- The larger eye of a friendly-looking robot. It has to glow evenly in any colour.
- Datum: the head's surface at the eye's centre; depths run inward.
- Seat: a bore of 58.3 mm with a shoulder 2.5 wide at a depth of 7.6.
- The surface round it is curved. The eye's centre lies 2 mm below the head's middle, so at the top of the bore it has dropped by about 5.4 mm and at the bottom by about 7.2; at the sides by about 2.4.
- Light: colour LEDs on a board 30 deep, in a well that widens toward the eye.
- It may stand out by up to 3 mm at its centre.
- Touched and wiped by hand; no other load.
- 100 a year.

Small LEDs 22 mm behind the shoulder would show as dots through clear plastic, so the lens is opal acrylic, which scatters them. At 100 a year it is turned from rod and needs no mould.

The diameter is 58, which leaves 0.15 mm all round for glue, and the back lies flat on the shoulder. A 0.5 mm chamfer keeps its lower edge out of the corner.

The front is a dome of 85 mm radius that stands 1.5 mm proud at its centre. The edge is 4 mm high, of which the chamfer takes 0.5. Where the head falls away, about 2.2 mm of it still sits in the bore at the top but only 0.4 at the bottom, and the rest shows as a rim. That 0.4 is less than the chamfer, so a fine groove shows at the very bottom; fill it with glue. The rest of the bore still centres the lens. At the sides the rim lies slightly below the surface. The thickness at the centre comes to 9.1 mm.

The model, in FreeCAD:

```python
"""Large lens. The origin is the centre of its flat back, 7.6 mm inward of the brief's datum; Z points out of the head."""

import math
import FreeCAD as App
import Part
from FreeCAD import Vector

LEAD_IN = 0.5
EYE_SIDE = 4
LARGE_EYE = dict(x=37, d=58, dome=85, proud=1.5)


def lens_rim(eye):
    return eye["proud"] - eye["dome"] + math.sqrt(eye["dome"] ** 2 - eye["d"] ** 2 / 4)


eye = LARGE_EYE

r, rise = eye["d"] / 2, eye["proud"] - lens_rim(eye)
top = EYE_SIDE + rise

lead_in = Part.makeCone(r - LEAD_IN, r, LEAD_IN)
side = Part.makeCylinder(r, top + 1 - LEAD_IN, Vector(0, 0, LEAD_IN))
dome = Part.makeSphere(eye["dome"], Vector(0, 0, top - eye["dome"]))

result = lead_in.fuse(side).common(dome).removeSplitter()
Part.show(result)
```
